Sheet-metal saddles clamp up to three lines to the lower arm and wrist of a palletizing robot. The lines bend just beyond each saddle, millions of times, and must neither slip nor chafe. We need a lining between saddle and lines.

The saddle's opening is 35.1 mm wide, 23 mm high and 28 mm long; its legs are 1.9 mm sheet, bent to an inner radius of 2.5 mm. The lines lie side by side at half height. From the saddle's middle: a 16 mm air hose at −9.2 mm, a 10 mm cable at +4 mm and an 8 mm cable at +13.2 mm. They are already in place when the saddle is closed. Oil mist and water occur. There are three saddles on a robot, the one at the wrist without the hose, and 1,500 robots a year.

Since the lines are in place first, the lining is split at their centre plane. Both halves are the same part, turned over, so three saddles take six from one mould.

Each is a block of NBR, 35 mm wide and 11.5 mm high, half the saddle's opening. NBR stands oil and grips without cutting. The three grooves are 1 mm under the lines' diameters, so closing the saddle squeezes every line, the thin ones too. The mould leaves about 1.2 mm of rubber between neighbouring grooves, 0.8 mm outside the outer two and 4 mm behind the hose. At their full diameters the lines lie only 0.2 mm apart and 0.35 mm from the saddle's legs, so there the rubber is squeezed thinnest.

The lines will try to drag the lining along. A lip 2 mm thick at each end, 40.7 mm wide, therefore hooks over the ends of the saddle's legs. The outer corners are rounded by 3 mm to clear the saddle's bends.

The model, in CadQuery:

```python
"""Saddle liner. One of the two rubber jaws that the saddle draws onto the lines; its lips hook round the saddle's legs."""

import cadquery as cq

SHEET = 1.9
ARM_LANES = {10: 4, 8: 13.2, 16: -9.2}  # a line's diameter and its x, side by side in the arms
GRIP = 1
SADDLE_WIDE = 28
SADDLE_HIGH = 23

LINER_WIDE, LINER_HIGH, LINER_LIP = 35, SADDLE_HIGH / 2, 2

liner = (
    cq.Workplane("XY", origin=(0, 0, -LINER_HIGH / 2))
    .box(LINER_WIDE, SADDLE_WIDE, LINER_HIGH)
    .edges("|Y and <Z")
    .fillet(3)
)

lips = (
    cq.Workplane("XY", origin=(0, 0, -LINER_HIGH / 2))
    .pushPoints([(0, way * (SADDLE_WIDE + LINER_LIP) / 2) for way in (1, -1)])
    .box(LINER_WIDE + 3 * SHEET, LINER_LIP, LINER_HIGH)
)
liner = liner.union(lips)

for d, x in ARM_LANES.items():
    groove = cq.Workplane("XZ").center(x, 0).circle((d - GRIP) / 2).extrude(SADDLE_WIDE, both=True)
    liner = liner.cut(groove)

result = liner
```
